- Steadies the foot of an upright plate that carries a robot's front axle.
- The upright and the floor plate meet at 90°; their meeting line is the datum.
- Each has an M4 thread 12 mm from that line, on a common centre plane.
- Load: wheel forces try to tip the upright away from the bracket. The floor screw then holds about 100 N, and 300 N in bumps.
- Screws have 8 mm pan heads and are driven square to each plate.
- Room: 20 mm from the centre plane toward the middle of the upright, 10 mm the other way.
- Dry indoor use, in plain view.
- Four per robot, so 1,200 a year.

Two screws at right angles call for a plain L, laser-cut from 2 mm sheet and bent once. Stainless 304 needs no coating, which suits a small part in plain view.

The holes sit 12 mm from the outer faces. The bend ends 4 mm from them and the screw heads begin at 8 mm, so the heads lie flat. The 4.5 mm holes leave play to fit both threads.

The bracket is 18 mm wide. When the upright tips, the foot pulls against the near rim of the screw head, 6 mm from the upright leg's inner face. At 300 N that is 1.8 N m on an 18 × 2 mm section, or 150 MPa, below the 205 MPa proof stress of 304. The upright leg has a round top, concentric with its hole.

CAD program (FreeCAD, mm):

```python
"""Angle bracket."""

import math

import FreeCAD as App
import Part
from FreeCAD import Vector

CLEAR = {3: 3.4, 4: 4.5, 5: 5.5, 6: 6.6}
ANGLE_W, ANGLE_T, ANGLE_HOLE, ANGLE_FOOT = 18, 2, 12, 20
X = Vector(1, 0, 0)
Y = Vector(0, 1, 0)


def prism(edges, way):
    """The solid swept by the closed outline of edges along way."""
    return Part.Face(Part.Wire(edges)).extrude(way)


def bend_arc(centre, radius, side):
    """The quarter bend about (centre, centre) in x and z, from its upright end to its flat end."""
    middle = centre - radius * math.sqrt(0.5)
    return Part.Arc(
        Vector(centre - radius, side, centre),
        Vector(middle, side, middle),
        Vector(centre, side, centre - radius),
    ).toShape()


side = -ANGLE_W / 2
bend = 2 * ANGLE_T  # outer bend radius, the inner one is ANGLE_T

# foot with the bend
foot_end = Part.makePolygon([
    Vector(bend, side, 0),
    Vector(ANGLE_FOOT, side, 0),
    Vector(ANGLE_FOOT, side, ANGLE_T),
    Vector(bend, side, ANGLE_T),
])
foot = prism(
    [bend_arc(bend, bend, side)]
    + foot_end.Edges
    + [
        bend_arc(bend, ANGLE_T, side),
        Part.LineSegment(Vector(ANGLE_T, side, bend), Vector(0, side, bend)).toShape(),
    ],
    Y * ANGLE_W,
)

# upright wall
wall_sides = Part.makePolygon([
    Vector(0, ANGLE_W / 2, ANGLE_HOLE),
    Vector(0, ANGLE_W / 2, bend),
    Vector(0, -ANGLE_W / 2, bend),
    Vector(0, -ANGLE_W / 2, ANGLE_HOLE),
])
wall_top = Part.Arc(
    Vector(0, -ANGLE_W / 2, ANGLE_HOLE),
    Vector(0, 0, ANGLE_HOLE + ANGLE_W / 2),
    Vector(0, ANGLE_W / 2, ANGLE_HOLE),
).toShape()  # round top
wall = prism(wall_sides.Edges + [wall_top], X * ANGLE_T)

bracket = foot.fuse(wall).removeSplitter()

for point, way in (
    (Vector(ANGLE_HOLE, 0, -1), Vector(0, 0, 1)),
    (Vector(-1, 0, ANGLE_HOLE), X),
):
    bracket = bracket.cut(Part.makeCylinder(CLEAR[4] / 2, ANGLE_T + 2, point, way))

result = bracket
Part.show(result)
```
